An upright timing pulley on a robot's tool axis needs a rim at its lower end, so that the 12 mm belt can't walk down off it; 1,500 are needed a year. The pulley is aluminium, its tooth tips are at Ø68.0 and the back of the belt runs at Ø70.4; below the teeth it has a round seat, Ø64 and 1.9 mm high. Posts of the housing leave a free circle of 74 mm about the pulley's axis, and the belt only leans on the rim lightly.

The belt only brushes against the rim, so a flat ring 1 mm thick is stiff enough. Its outside is Ø71. That is 1.5 mm above the tooth tips and just past the belt's back, so the belt's whole thickness is guided, and it still leaves 1.5 mm to the posts.

The bore is 64.15 mm, which drops over the Ø64 seat without force. With the ring in place, 0.9 mm of the seat still stands out below it, and this edge is rolled over to hold the ring against the teeth. No screws are needed, and there would be little room for them beside the teeth.

It is laser cut from 5052 aluminium sheet and tumbled. Tumbling takes off the burr, which would otherwise cut into the side of the belt.

The part in FreeCAD (millimetres):

```python
"""J4 belt flange."""

import math

import FreeCAD as App
import Part
from FreeCAD import Vector

BELT_PITCH = 3
BELT_LAND = 0.38
GROOVE_DEPTH = 1.14
TWIST_BIG = 72  # teeth of the big pulley
RIM_T = 1
RIM_H = 1.5
RIM_PLAY = 0.15


def pitch_radius(teeth):
    return teeth * BELT_PITCH / (2 * math.pi)


def tip_radius(teeth):
    return pitch_radius(teeth) - BELT_LAND


def rim_seat(teeth):
    return round(2 * (tip_radius(teeth) - GROOVE_DEPTH) - 1.5)


rim = Part.makeCylinder(round(2 * (tip_radius(TWIST_BIG) + RIM_H)) / 2, RIM_T)
bore = Part.makeCylinder((rim_seat(TWIST_BIG) + RIM_PLAY) / 2, RIM_T + 2, Vector(0, 0, -1))

result = rim.cut(bore)
Part.show(result)
```
